In each drive of a cleaning robot an acetal worm wheel must turn a large nylon gear through a small one, and that small gear is yours. It runs free on a fixed steel pin, 5 mm thick, at about 146 rpm.

Heights count from the chassis's boss, on which it rests. The nylon gear has 54 teeth of module 1, 20° pressure angle, profile shift -0.35, and lies between 0.1 and 7.6 mm, with its axis 33 mm from the pin. The ratio is 4.5 to 1. The worm wheel is fixed to your part from 8 mm up and brings 0.6 N m at most. The cover's boss is at 11.3 mm. Tooth force in the nylon gear's mesh peaks at 93 N. There's grease at assembly and none after that. 100,000 a year.

A ratio of 4.5 means 12 teeth, and 12 teeth of module 1 are small for 93 N. Over the 7.5 mm face the root stress is roughly 93 / (7.5 x 0.3) = 41 MPa, more than acetal bears for long. So it is metal, with a profile shift of 0.35 that thickens the roots and matches the large gear.

Sintered bronze filled with oil is also its own bearing, which suits a gearbox that is never greased again. On a 5 mm pin, 11 mm long, the peak pressure is about 2 MPa at 0.04 m/s. The 5.1 mm bore leaves 2.5 mm of metal under the teeth.

The teeth run the full 11 mm, so their upper end serves as a spline for the worm wheel. One straight profile is also what a powder press makes best. 0.3 mm of end play remains under the cover.

CAD program (build123d, mm):

```python
"""Pinion. Sintered bronze, filled with oil, so that it is its own bearing on the idler's pin; its teeth go on into the worm wheel as a spline.
Heights here count from the window glass, so the chassis's boss lies at z = 26."""

import math
from build123d import *

DRAFT = 0.6
SPUR_M = 1
PINION_TEETH = 12
SHIFT = 0.35
SPUR_BACKLASH = 0.3
IDLER_ANGLE = 45
PINION_Z = (26, 37)
PINION_BORE = 5.1
BASE = (Align.CENTER, Align.CENTER, Align.MIN)


def slope(height, draft=DRAFT):
    """How far a drafted wall leans over that height."""
    return height * math.tan(math.radians(draft))


def polar(r, angle):
    return r * math.cos(math.radians(angle)), r * math.sin(math.radians(angle))


def posts(places, r, z0, z1, mode=Mode.ADD, draft=DRAFT):
    """Round posts or holes of radius r at z0, narrowing toward z1."""
    ends = (r, r - slope(abs(z1 - z0), draft))[:: 1 if z1 > z0 else -1]
    with Locations(*[(x, y, min(z0, z1)) for x, y in places]):
        if draft:
            Cone(*ends, abs(z1 - z0), align=BASE, mode=mode)
        else:
            Cylinder(r, abs(z1 - z0), align=BASE, mode=mode)


def holes(places, d, z0, z1, lead_in=0.0):
    """Straight holes from z0 to z1, with a chamfer at their mouth, z0."""
    posts(places, d / 2, z0, z1, Mode.SUBTRACT, 0)
    if lead_in:
        posts(places, d / 2 + lead_in, z0, z0 + math.copysign(lead_in, z1 - z0), Mode.SUBTRACT, 45)


def gear_outline(module, teeth, thinning, shift=0.0):
    """Involute teeth of 20 degrees with round roots; one tooth points along +x."""
    pressure = math.radians(20)
    pitch_r = module * teeth / 2
    base, root, tip = pitch_r * math.cos(pressure), pitch_r - module * (1.25 - shift), pitch_r + module * (1 + shift)
    involute = lambda a: math.tan(a) - a
    thickness = module * (math.pi / 2 + 2 * shift * math.tan(pressure)) - thinning
    half = lambda r: math.degrees(thickness / (2 * pitch_r) + involute(pressure) - involute(math.acos(min(base / r, 1))))
    foot, step = root + 0.25 * module, 360 / teeth
    flank = (foot, (foot + tip) / 2, tip)
    with BuildSketch() as outline:
        with BuildLine():
            for at in (k * step for k in range(teeth)):
                ThreePointArc(*[polar(r, at - half(r)) for r in flank])
                Line(polar(tip, at - half(tip)), polar(tip, at + half(tip)))
                ThreePointArc(*[polar(r, at + half(r)) for r in flank[::-1]])
                ThreePointArc(polar(foot, at + half(foot)), polar(root, at + step / 2), polar(foot, at + step - half(foot)))
        make_face()
    return outline.face()


def pinion_outline(thinner=0.0):
    """One tooth points at the output gear."""
    return Rot(0, 0, IDLER_ANGLE + 90) * gear_outline(SPUR_M, PINION_TEETH, SPUR_BACKLASH / 3 + thinner, SHIFT)


with BuildPart() as pinion:
    extrude(Pos(0, 0, PINION_Z[0]) * pinion_outline(), PINION_Z[1] - PINION_Z[0], dir=(0, 0, 1))
    holes([(0, 0)], PINION_BORE, *PINION_Z, 0.4)

result = pinion.part
```
